- Wall between a sealed control cabinet and the pedestal that houses a lift. It also carries the cabinet door's hinges.
- Datum: deck's top face and the cabinet's middle; y across, the door on the negative side.
- Cabinet: inner faces at y = ±188, roof's underside at z = 973. The side panels have lips along the deck that reach in to y = ±165; they are 2 mm thick, and their bends rise to 4 mm.
- Hinges: two, each with M5 threads at y = −156 and −138; heights z = 148 and 828.
- Cables pass in two bundles, through sealing grommets made for 60 mm holes, at y = 110, z = 170 and 730.
- Behind the wall, a servo 80 mm wide and a pulley of 100 mm, both centred on y = 0, must come out through the cabinet for service, between z = 635 and 935.
- Door: about 10 kg, centre 0.28 m from the hinges.
- 200 a year.

The wall is flat and welded in along its upright edges, so 2 mm DC01 is enough and the laser does all the shaping. Each hinge takes 10 x 9.81 x 0.28 / 0.68 = 40 N sideways, which is little for the sheet.

The outline is 376 x 973 mm. Its lowest 6 mm narrows to y = ±164, so that it stands between the side panels' lips.

For service there is an opening from y = −90 to 56 and z = 610 to 945. The pulley's 50 mm radius passes with 6 mm to spare on the tighter side. Six holes round it take M4 clinch nuts, so a cover plate is screwed on from the cabinet and nobody has to hold nuts in the pedestal.

Two 60 mm holes take the grommets. Four 5.5 mm holes take the hinge screws.

The welds close only the upright edges. The foot leaves a gap 4 mm high and 24 mm wide over each lip, and without a filler the seams at the deck, the roof and the cover plate would be open too. So polyurethane sealant closes all of these, after painting. The gaps over the lips and the seam at the roof are filled from the pedestal's side, before the cabinet is set on the deck. The wall's foot comes down into a bead laid on the deck, and another bead lies under the cover plate's rim. That one is cut when the plate comes off for service, and must be laid anew.

The part in FreeCAD (millimetres):

```python
"""Partition."""

import FreeCAD as App
import Part
from FreeCAD import Vector

CLEAR = {2.5: 2.9, 3: 3.4, 4: 4.5, 5: 5.5, 6: 6.6, 8: 9, 10: 11}
CLINCH_HOLE = 5.4
DECK_Z = 200
SHEET = 2
HALF = 190
TOP_Z = 1175
LIP = 25
PIVOT = (238, -182)
HINGE_Z = (340, 1020)
HATCH, HATCH_LAP = (-90, 56, 810, 1145), 15  # in the partition: servo and belt come out here


def spots(points, z=0):
    return [Vector(x, y, z) for x, y in points]


def outline(points):
    corners = spots(points)
    return Part.Face(Part.makePolygon(corners + corners[:1]))


def block(x0, x1, y0, y1, z0, z1):
    return Part.makeBox(x1 - x0, y1 - y0, z1 - z0, Vector(x0, y0, z0))


def drill(shape, places, d, depth):
    """Holes from each place down its own z."""
    return shape.cut([Part.makeCylinder(d / 2, depth, place, Vector(0, 0, -1)) for place in places])


HINGE_SCREWS = [(PIVOT[1] + y, z + 8) for z in HINGE_Z for y in (26, 44)]
PARTITION_PORTS, PORT_D = [(110, 370), (110, 930)], 60
HATCH_SCREWS = [(y, z) for y in (HATCH[0] - HATCH_LAP / 2, HATCH[1] + HATCH_LAP / 2) for z in (HATCH[2], sum(HATCH[2:]) / 2, HATCH[3])]


def make_partition():
    """x across the cabinet (the brief's y), y up (the brief's z, but from 200 below the deck's top face).
    Sealant closes its foot, its top edge and the cover plate's rim; not drawn."""
    half = HALF - SHEET
    sheet = outline([(LIP - HALF + 1, DECK_Z), (HALF - LIP - 1, DECK_Z), (HALF - LIP - 1, DECK_Z + 6), (half, DECK_Z + 6), (half, TOP_Z - SHEET), (-half, TOP_Z - SHEET),
                     (-half, DECK_Z + 6), (LIP - HALF + 1, DECK_Z + 6)]).extrude(Vector(0, 0, SHEET))
    sheet = drill(sheet, spots(HINGE_SCREWS, SHEET), CLEAR[5], SHEET)
    sheet = drill(sheet, spots(PARTITION_PORTS, SHEET), PORT_D, SHEET)
    sheet = sheet.cut(block(*HATCH, 0, SHEET))
    sheet = drill(sheet, spots(HATCH_SCREWS, SHEET), CLINCH_HOLE, SHEET)
    return sheet


result = make_partition()
Part.show(result)
```
